Bonded sheets of this shape form the 300 mm long stator core of a six-pole servo motor. Sizes are taken from the shaft axis, angles seen from the front.
- Outside: an aluminium housing bored 160 mm grips the core by shrinkage. When hot it lets go, and three screw tips, 5.5 mm across and reaching in to radius 78 mm at 270°, hold 190 Nm.
- Inside: the rotor, 108.4 mm across at its widest, is pushed through.
- Winding: 36 equal coil sides, the first centred at 5°, each 55 wires of 1.18 mm (60 mm² of copper), laid in wire by wire. A wedge 6 mm wide and 1 mm thick closes each.
- Field: 0.33 T in the air gap, alternating at 150 Hz at full speed.
- 2,000 cores a year.

The sheets are 0.5 mm insulated silicon steel, about 600 to a core; 1.2 million a year call for a progressive die. Sheets of 3 mm DC01, 100 to a core, would keep strokes and stacking cheap. The price is eddy-current heat, and it is too high: at 1 T, 150 Hz and 0.13 µΩm, π²B²f²t²/6ρ gives 2.6 W/cm³, or about 4 kW in the core's 1,650 cm³ of iron. The housing sheds a few hundred watts, so such sheets overheat even if a third of full speed is held (about 470 W). For 0.5 mm silicon steel, at 0.45 µΩm or so, the same sum gives about 34 W. The tooth tips beside the slot mouths, only 1.2 mm deep, would also twist or tear when punched from 3 mm sheet; at 0.5 mm they are over twice as deep as the sheet is thick, and can be punched.

The teeth are 3.2 mm wide with parallel sides. Each gathers the flux of 9.6 mm of bore, so it carries 0.33 x 9.6/3.2 = 1.0 T. The slots widen outwards from 6.6 to 9.65 mm over 17.3 mm of depth, and the copper fills about 43% of them. A 3 mm mouth lets single wires in and keeps the wedge from falling out.

The bore is 110 mm, 0.8 mm clear of the rotor all round. The outside is 160.09 mm for the shrink fit. The screws' notch is 5.8 mm wide and lies behind a tooth, where the iron is deepest.

The model, in build123d:

```python
"""Stator lamination."""

import math
from build123d import *

STATOR_D = 160
STATOR_BORE = 110
SHRINK = 0.09  # on the diameter of a stack that is ground after bonding
DOG_D = 5.5
DOG_R = 78
NOTCH_ANGLE = 270
NOTCH_PLAY = 0.3
STATOR_SHEET = 0.5  # insulated silicon steel; eddy-current heat grows with the square of this
SLOTS = 36
TOOTH_W = 3.2
SLOT_MOUTH = 3
SLOT_IN = 56.2
SLOT_OUT = 73.5
SLOT_R = 2
SLOT_ANGLE = 360 / SLOTS


def rounded(corners):
    """A face from corners (x, y) and (x, y, radius)."""
    with BuildSketch() as sketch:
        Polygon(*[c[:2] for c in corners], align=None)
        for x, y, radius in (c for c in corners if len(c) == 3):
            fillet(sketch.vertices().sort_by_distance((x, y, 0))[0], radius)
    return sketch.sketch


def slot_half_width(r, inset=0):
    half = math.radians(SLOT_ANGLE / 2)
    return r * math.tan(half) - (TOOTH_W / 2 + inset) / math.cos(half)


def both_sides(corners):
    return [(x, -y, *rest) for x, y, *rest in corners] + corners[::-1]


SLOT = both_sides([(STATOR_BORE / 2 - 1.5, SLOT_MOUTH / 2), (SLOT_IN, SLOT_MOUTH / 2), (SLOT_IN, slot_half_width(SLOT_IN)), (SLOT_OUT, slot_half_width(SLOT_OUT), SLOT_R)])
STACK_NOTCH = both_sides([(DOG_R - NOTCH_PLAY, (DOG_D + NOTCH_PLAY) / 2, 0.8), (STATOR_D / 2 + 1.5, (DOG_D + NOTCH_PLAY) / 2)])

slot, notch = rounded(SLOT), Rot(0, 0, NOTCH_ANGLE) * rounded(STACK_NOTCH)
with BuildPart() as sheet:
    with BuildSketch():
        Circle((STATOR_D + SHRINK) / 2)
        Circle(STATOR_BORE / 2, mode=Mode.SUBTRACT)
        with PolarLocations(0, SLOTS, start_angle=SLOT_ANGLE / 2):
            add(slot, mode=Mode.SUBTRACT)
        add(notch, mode=Mode.SUBTRACT)
    extrude(amount=STATOR_SHEET)

result = sheet.part
```
